This part closes the drum of a small ring motor and holds its stator. Depths are from the drum's mouth inward.

The drum is 67 mm outside and threaded M64 × 0.75 for 6 mm. The stator's hub must seat at a depth of 6.7 mm: that position squeezes the motor's spring to 120 N. The hub is 42 mm across and 2.5 thick, with a 30 mm bore and four M2.5 × 8 screws on radius 18. Behind the stator's rim lies a ceramic ring, 52 to 60 mm across and 0.5 mm thick. It vibrates and needs 1 mm of free air. The ceramic's lead, 1.2 mm thick, goes out through a slit grommet for a 5 mm hole, on radius 24.

The turning shaft ends at a depth of 12 mm. Outside the mouth there are 17 mm to the cover on the axis and 9 mm at the drum's edge, shared with the lead. The stator reacts 0.65 N·m both ways. 3,000 a year, −20 to +50 °C.

What counts here is one length, from the rim that stops on the drum to the stator's seat, because it sets the spring force. Turned in aluminium 6061-T6, the lid carries both faces itself and needs no shims.

The 67 mm flange lands on the drum's mouth. Below it, 3.7 mm of M64 thread, five turns, takes the 120 N. Thread lock is needed, since the motor's torque also acts in the loosening direction.

The seat is a boss of 42 mm, 1.5 mm high. With 0.5 mm of ceramic, 1 mm of air remains. A pilot just under 30 mm centres the stator. The M2.5 threads are 6.3 mm deep for 5.5 mm of screw, and blind.

Two 5 mm holes lie opposite each other on radius 24. One passes the lead, and together they take a pin spanner. The lead is already through its hole when the lid is screwed home, so the spanner's pins must be 3 mm thick, which leaves 2 mm for the lead, and at most 7 mm long, as the stator lies close behind. The slit grommet goes in afterwards. The middle has a 25 mm recess and a 12 mm hole.

The model, in CadQuery:

```python
"""Motor lid. z points out of the drum, whose mouth is at z = 5.2; a depth in the drum is 5.2 - z."""

import math
import cadquery as cq

CASE_D = 67
CASE_H = 27.5
CASE_FLOOR = 4
CASE_THREAD = 64
STATOR_H = 4.5
STATOR_HUB = 42
STATOR_PILOT = 30
STATOR_BOLT_R = 18
WAVE_H = 1.2
ROTOR_H = 4.3
LINING_T = 0.3
STATOR_SEAT = 1.5
CARRIER_T = 2.5
STACK_H = WAVE_H + ROTOR_H + LINING_T + STATOR_H + STATOR_SEAT
LEAD_R = 24
LEAD_HOLE = 5
BOLT_D = 2.5
BOLT_PITCH = 0.45
BOLT_DEPTH = 6.3


def polar(r, degrees):
    return r * math.cos(math.radians(degrees)), r * math.sin(math.radians(degrees))


def circle_of(r, count, first=0):
    return [polar(r, first + 360 * k / count) for k in range(count)]


STATOR_BOLTS = circle_of(STATOR_BOLT_R, 4, 45)

SPIGOT_H = CASE_H - CASE_FLOOR - 4 - CARRIER_T - STACK_H
LID_TOP = SPIGOT_H + 2.5

# the boss that the stator's hub is screwed on, with its pilot
pilot = STATOR_PILOT / 2 - 0.02
pilot_end = -(STATOR_SEAT + 1)
stator_seat = [
    (12.5, pilot_end),
    (pilot - 0.3, pilot_end),
    (pilot, pilot_end + 0.3),
    (pilot, -STATOR_SEAT),
    (STATOR_HUB / 2, -STATOR_SEAT),
    (STATOR_HUB / 2, 0),
]

MOTOR_LID = [
    (6, 3),
    (12.5, 3),
    *stator_seat,
    (CASE_THREAD / 2 - 0.5, 0),
    (CASE_THREAD / 2, 0.5),
    (CASE_THREAD / 2, SPIGOT_H - 1.5),
    (31.4, SPIGOT_H - 1.5),
    (31.4, SPIGOT_H),
    (CASE_D / 2, SPIGOT_H),
    (CASE_D / 2, LID_TOP - 0.5),
    (CASE_D / 2 - 0.5, LID_TOP),
    (6, LID_TOP),
]

lid = cq.Workplane("XZ").polyline(MOTOR_LID).close().revolve(360, (0, 0), (0, 1))

# for the lead, and for a pin spanner
lead_holes = (
    cq.Workplane("XY")
    .pushPoints(circle_of(LEAD_R, 2, 90))
    .circle(LEAD_HOLE / 2)
    .extrude(LID_TOP + 1)
)
lid = lid.cut(lead_holes)

# blind tapped holes for the stator's screws
core = (BOLT_D - BOLT_PITCH) / 2
drilled = BOLT_DEPTH + 2 * BOLT_PITCH  # how deep the drill's full diameter goes
tapped_hole = (
    cq.Workplane("XZ")
    .polyline([
        (0, 0),
        (BOLT_D / 2, 0),
        (BOLT_D / 2, BOLT_DEPTH),
        (core, BOLT_DEPTH),
        (core, drilled),
        (0, drilled + core * math.tan(math.radians(20))),
    ])
    .close()
    .revolve(360, (0, 0), (0, 1))
)
for x, y in STATOR_BOLTS:
    lid = lid.cut(tapped_hole.translate((x, y, -STATOR_SEAT)))

result = lid
```
